Needed: a strut that keeps one half of a sprayer's boom from drooping or being pushed up.

Its upper end bolts to a lug on the landing gear. From that bolt, the lower bolt, on the boom, is 360.2 further out and 126.3 lower. Both are M4, horizontal, and square to the plane in which the strut lies. At each end it lies against one flat face, and its middle plane is 1 mm from that face.

A push of 30 N up or down at the boom's tip works out at about 300 N along the strut, in tension or compression. It gets wet with crop chemicals. Please plan for 400 a year.

In compression a long strut buckles before it crushes, so I want a tube. The bolts are 381.7 apart. A 10 x 1 tube has a second moment of 290 mm⁴ and buckles at about π² x 70,000 x 290 / 381.7² = 1,370 N, more than four times the load. The flattened ends take something off that.

Pressing the ends flat makes the eyes out of the tube itself, with no fittings to weld. Two 1 mm walls close to 2 mm, which puts the middle plane 1 mm off the lugs as asked. The flats are 20 long and about 15 wide, with a 4.5 mm hole 8 from the end. Across the hole 21 mm² remain, so 300 N is only 14 MPa.

5052-H32 is likely to split where the walls fold, as the inside radius there goes down to nothing. So the last 35 mm of each end must be annealed before it is pressed. Soft 5052 takes the fold, and yields at about 90 MPa, still six times the 14 MPa at the hole. Baked paint keeps the chemicals off. Both ends are shut by then, so a 2 mm hole at mid-length lets hot air out in the oven. After baking, the hole must be closed with a drop of chemical-resistant sealant: the inside is bare, and what got in would stay in the lower half.

The model, in CadQuery:

```python
"""Brace. A tube along X with both ends pressed flat; the origin is its middle."""

from math import cos, radians, tan
import cadquery as cq

M4_CLEAR = 4.5
TRACK = 504
SKID_Z = 18
LEG_SPLAY = 12
HALF_SPLIT = 0.5
LOW_HALF_H = 10
RAIL_BOLT = 18
RAIL_OFF = HALF_SPLIT + LOW_HALF_H  # from a leg's axis to the rail that is clamped on it
TANK_RAIL_T = 3
LEDGE_Z = 282
BOOM_Z = 148
SADDLE_X = 555
SADDLE_PIN = 25
BRACE_D, BRACE_WALL, BRACE_FLAT, BRACE_FLAT_W, BRACE_EYE = 10, 1, 20, 15.1, 8
BRACE_VENT = 2  # lets air out in the coating oven
LUG_HOLE = 13


def leg_x(z):
    """Distance of a leg's centre line from the middle, at height z."""
    return TRACK / 2 - (z - SKID_Z) * tan(radians(LEG_SPLAY))


def rail_x(z):
    """The same for the inner face of its clamps, where a rail lies."""
    return leg_x(z) - RAIL_OFF / cos(radians(LEG_SPLAY))


TANK_RAIL_Z = LEDGE_Z - TANK_RAIL_T
TANK_WEB = cq.Location((rail_x(TANK_RAIL_Z), 0, TANK_RAIL_Z), (0, 1, 0), -LEG_SPLAY)
BRACE_HEAD = cq.Vector((TANK_WEB * cq.Location((LUG_HOLE, 0, RAIL_BOLT))).toTuple()[0])
BRACE_FOOT = cq.Vector(SADDLE_X, 0, BOOM_Z + SADDLE_PIN)
BRACE_SPAN = (BRACE_FOOT - BRACE_HEAD).Length
BRACE_L = BRACE_SPAN + 2 * BRACE_EYE


def brace_section(x, wide, thick):
    section = cq.Sketch().rect(thick, wide).vertices().fillet(thick / 2 - 0.01).reset()
    return section.moved(cq.Location((0, 0, x)))


shut, bore = BRACE_L / 2 - BRACE_FLAT, BRACE_D - 2 * BRACE_WALL
round_again = shut - 1.2 * BRACE_D


def brace_loft(d, wide, thick):
    return (
        cq.Workplane("YZ")
        .placeSketch(
            brace_section(0, d, d),
            brace_section(round_again, d, d),
            brace_section(shut, wide, thick),
        )
        .loft(ruled=True)
    )


bolt_hole = (
    cq.Workplane("XZ", origin=(BRACE_SPAN / 2, 0, 0))
    .circle(M4_CLEAR / 2)
    .extrude(BRACE_D / 2, both=True)
)
vent = cq.Workplane("XY").circle(BRACE_VENT / 2).extrude(-BRACE_D)

brace = (
    cq.Workplane("YZ")
    .placeSketch(brace_section(shut, BRACE_FLAT_W, 2 * BRACE_WALL))
    .extrude(BRACE_FLAT)
    .union(brace_loft(BRACE_D, BRACE_FLAT_W, 2 * BRACE_WALL))
    .cut(brace_loft(bore, BRACE_FLAT_W - 2 * BRACE_WALL, 0.1))
    .cut(bolt_hole)
    .mirror("YZ", union=True)
    .cut(vent)
)

result = brace
```
